- Job: lower chord of the I-shaped beam that lifts the rear end of a seam welder.
- Datum: the middle of the beam's underside.
- Ends: two lifting blocks, 240 mm wide, their upright corners rounded to 20 mm, with inner faces 2010 mm to either side of the datum.
- Above: a 10 mm web on the centreline over the full length, cut to suit. The centre of the upper chord is 302 mm above the datum.
- Front: a cable bracket is joined to the edge, 120 mm ahead of the centreline.
- Load: 45 kN at mid-span, spread over 1180 mm. The beam hangs on screws 4260 mm apart, which makes 41 kN m in the middle.
- The beam should sag by no more than 3 mm.
- Indoors, painted after joining.
- Three a year.

The chord only has to carry tension and give the beam stiffness, so a plain flat is enough: S235, 240 x 16 mm, sawn to 4020 mm to fit between the blocks. It has no holes.

The width matches the blocks, so the end welds run across the whole 200 mm of flat between their rounded corners, and it puts the front edge 120 mm from the centreline, where the cable bracket meets it.

The chords are 294 mm apart between centres. 41 kN m / 0.294 m is 140 kN, and on 240 x 16 mm that is 36 MPa, far below yield. With an equal upper chord the beam sags about 2 mm under 45 kN, within the 3 mm allowed.

A rolled flat of this size needs one saw cut at each end and no other work before welding.

CAD program (FreeCAD, mm):

```python
"""Crossbeam bottom flange.

The origin is the middle of its top face, 16 mm above the datum on the underside; x points to the front, y along the beam."""

import FreeCAD as App
import Part
from FreeCAD import Vector

COLUMN_Y = 2610
SCREW_V = 480  # from the web of the column, at COLUMN_Y, inward to the lift screw
SCREW_Y = COLUMN_Y - SCREW_V
LEG = (240, 240, 10)
SPAN = SCREW_Y - LEG[1] / 2
CROSSBEAM_W = 240
CROSSBEAM_FLANGE = 16

flange = Part.makeBox(CROSSBEAM_W, 2 * SPAN, CROSSBEAM_FLANGE,
                      Vector(-CROSSBEAM_W / 2, -SPAN, -CROSSBEAM_FLANGE))

result = flange
Part.show(result)
```
